Something must hold a two-cell battery holder to the top of a robot's circuit board, 1,000 times a year, without tools. The holder's flat base is 59 × 32 mm. Two screw heads, 5.5 mm across and 0.8 mm high, stand up from the board beneath it, 32 mm apart on the centreline. From the rear head, the base's centre lies 11.3 mm forward and the board's rear edge 12.5 mm back. Holder and cells weigh 55 g, and a pupil levering a cell out may pull with 20 N.

Double-sided foam tape needs no holes in the holder and no curing time in class. A steel-rule die cuts the outline and both holes in one stroke, so the two holes always match the screws.

The foam is 1 mm thick, which keeps the holder 0.2 mm clear of the 0.8 mm heads; thinner than the heads, it would let the holder rock on them. The holes are 6.2 mm across and leave 0.35 mm around each head for placing by hand.

At 50 × 22 mm the pad stays 1 mm inside the board's rear edge and under the holder all round, so no sticky rim shows. About 1,040 mm² remains after the holes, and 20 N over that is 0.02 MPa on average. Levering at one end loads the edge much harder, so that case needs a pull test. Corners of 2 mm radius are slower to peel than sharp ones.

CAD program (FreeCAD, mm):

```python
"""Tape pad.

The origin is the middle of its underside, with x forward and z up.
MOUNT_SCREWS_X and TAPE_X are measured from a point 1 mm ahead of the rear screw head.
"""

import FreeCAD as App
import Part
from FreeCAD import Vector

MOUNT_SCREWS_X = (-1, 31)
HEAD_ROOM_D = 6.2  # in the tape, round the two screw heads
TAPE_X, TAPE_L, TAPE_W, TAPE_T, TAPE_R = 12.5, 50, 22, 1, 2

pad = Part.makeBox(TAPE_L, TAPE_W, TAPE_T, Vector(-TAPE_L / 2, -TAPE_W / 2, 0))
corners = [e for e in pad.Edges if abs(e.BoundBox.ZLength - TAPE_T) < 0.01]
pad = pad.makeFillet(TAPE_R, corners)

for x in MOUNT_SCREWS_X:
    pad = pad.cut(Part.makeCylinder(HEAD_ROOM_D / 2, TAPE_T + 2, Vector(x - TAPE_X, 0, -1)))

result = pad
Part.show(result)
```
